- Job: the fixed axle of a toothed belt idler on a linear axis of a soldering robot.
- Datum: the top face of the tensioner's aluminium slide. The slide is 6 mm thick, has a reamed 5 mm hole for the axle, and slides on a floor directly beneath.
- The idler wheel reaches from 2 to 20 mm above the datum. A ball bearing is pressed into each end, 5 mm bore and 5 mm wide, with an inner ring 6.9 mm across. The outer rings turn.
- The belt pulls sideways 11 mm above the datum: 100 N at rest, 380 N if the axis jams.
- A carriage passes 23 mm above the datum.
- The wheel must come off for a bearing change.
- Indoor use, with some flux vapour. 600 a year.

The jam load settles the material. 380 N at 11 mm is 4.2 N m where the pin leaves the slide, and on 5 mm that is about 340 MPa. Mild steel would bend, so I turn the pin from heat-treated 42CrMo4 and blacken it against rust.

The foot is 5.03 mm and knurled, to bite into the aluminium. It ends 0.5 mm short of the slide's underside, so it never drags on the floor. A 2 mm collar sets the wheel's height. At 6.8 mm across, it touches only the inner ring.

Above the collar the pin is 4.992 mm. The inner rings stand still under a load of fixed direction, so they can slide on by hand. A groove 4 mm in diameter takes an E-clip just above the wheel, which makes the bearings easy to change. The pin ends 22.1 mm above the slide, 0.9 mm under the carriage.

The part in build123d (millimetres):

```python
"""Idler pin. z runs up along its axis; the slide's top face, the datum, lies at z = 14 (FLOOR + SLIDE_T)."""

from build123d import *

BEARINGS = {685: (5, 6.9, 11, 5), 688: (8, 10.6, 16, 5), 698: (8, 11.5, 19, 6), 625: (5, 8.5, 16, 5)}  # bore, inner ring, outside, width
FLOOR = 8
PULLEY_Z = (16, 34)
IDLER_Z, PIN_COLLAR, PIN_PLAY = PULLEY_Z, 6.8, 0.008  # the pin is g6: the inner rings stand still, and slide on
SLIDE_T = 6


def outline(points, radii=()):
    face = Face(Wire.make_polygon([Vector(p) for p in points]))
    for point, r in zip(points, radii):
        if r:
            face = face.fillet_2d(r, [face.vertices().sort_by_distance(point)[0]])
    return face


def turned(profile, place=Location(), mode=Mode.ADD):
    """Revolves a profile of (radius, z) about the place's z axis."""
    revolve(place * outline([(r, 0, z) for r, z in profile]), Axis.Z.located(place), mode=mode)


r, foot, collar, groove = (BEARINGS[685][0] - PIN_PLAY) / 2, BEARINGS[685][0] / 2 + 0.015, PIN_COLLAR / 2, IDLER_Z[1] + 0.1
with BuildPart() as pin:  # its foot is knurled
    turned([(0, FLOOR + 0.5), (r - 0.3, FLOOR + 0.5), (foot, FLOOR + 0.8), (foot, FLOOR + SLIDE_T), (collar, FLOOR + SLIDE_T), (collar, IDLER_Z[0]), (r, IDLER_Z[0]),
            (r, groove), (2, groove), (2, groove + 0.75), (r, groove + 0.75), (r, groove + 1.7), (r - 0.3, groove + 2), (0, groove + 2)])  # groove for DIN 6799 4

result = pin.part
```
